A lidar has to stand level on the sloping upper nose of a field robot, half inside the nose and half out.
- Take the lidar's axis and base as zero, and measure forward and up. It is 100 mm in diameter, weighs 0.85 kg and has two M6 threads in its base, 10 mm behind the axis and 70 mm apart.
- The nose's upright front face lies 52 mm forward and ends in an edge at -47 mm. From there the sheet slopes back and up, 180 mm back for every 315 mm of rise.
- A window 120 mm wide in the slope lets the lidar through.
- The nose is 1.5 mm steel sheet and can be welded to.
- The lidar's level must hold over rough ground, and nothing may stand in its view ahead.
- One per machine, 60 a year.

Half the lidar is outside the sheet, so the support has to pass through the window and also rest on the nose in front. One laser-cut piece of 1.5 mm DC01 with a single bend does both, and welds to a nose of the same thickness.

The rear part is a tongue 114 mm wide, which leaves 3 mm on each side of the window. It reaches 56 mm behind the axis, so the whole 100 mm base is supported. Ahead of the slope the shelf widens to 200 mm. Its shoulders start 26 mm forward, where its underside meets the slope.

The front edge folds down into a lip that ends 4 mm above the nose's edge, flush with the front face. The lip is the front leg and stiffens the shelf across its width. Two 6.6 mm holes take the lidar's screws from below, so nothing rises into its view.

The model, in CadQuery:

```python
"""Lidar shelf. Its lip stands on the brow; its tongue reaches through the window in the slope."""

import cadquery as cq

CLEAR = {3: 3.4, 4: 4.5, 5: 5.5, 6: 6.6, 8: 9, 10: 11, 12: 13.5, 16: 17.5}  # clearance holes, ISO 273
SKIN = 1.5
ROOF_Z = 1500
NOSE_Y = 3040
BROW_Y = 2860
BROW_Z = 1185
LIDAR_Y = 2988
LIDAR_D = 100
SHELF_Z = 1232
SHELF_HALF = 100
LIDAR_WINDOW = 60
LIDAR_HOLES = [(-35, -10), (35, -10)]


front, tongue = NOSE_Y - LIDAR_Y - SKIN, LIDAR_WINDOW - 3
meets = NOSE_Y - LIDAR_Y - (SHELF_Z - SKIN - BROW_Z) * (NOSE_Y - BROW_Y) / (ROOF_Z - BROW_Z)
back = -LIDAR_D / 2 - 6
lip = BROW_Z + 4 - SHELF_Z

# the bent sheet, with an inside bend radius of SKIN
shelf = (
    cq.Workplane("YZ")
    .moveTo(meets, 0)
    .lineTo(front - SKIN, 0)
    .tangentArcPoint((2 * SKIN, -2 * SKIN))
    .lineTo(front + SKIN, lip)
    .lineTo(front, lip)
    .lineTo(front, -2 * SKIN)
    .tangentArcPoint((-SKIN, SKIN))
    .lineTo(meets, -SKIN)
    .close()
    .extrude(SHELF_HALF, both=True)
)

# the tongue
shelf = shelf.union(
    cq.Workplane("XY")
    .moveTo(0, (back + meets) / 2)
    .rect(2 * tongue, meets - back)
    .extrude(-SKIN)
)

# the lidar's screws
shelf = shelf.cut(
    cq.Workplane("XY").pushPoints(LIDAR_HOLES).circle(CLEAR[6] / 2).extrude(-SKIN)
)

result = shelf
```
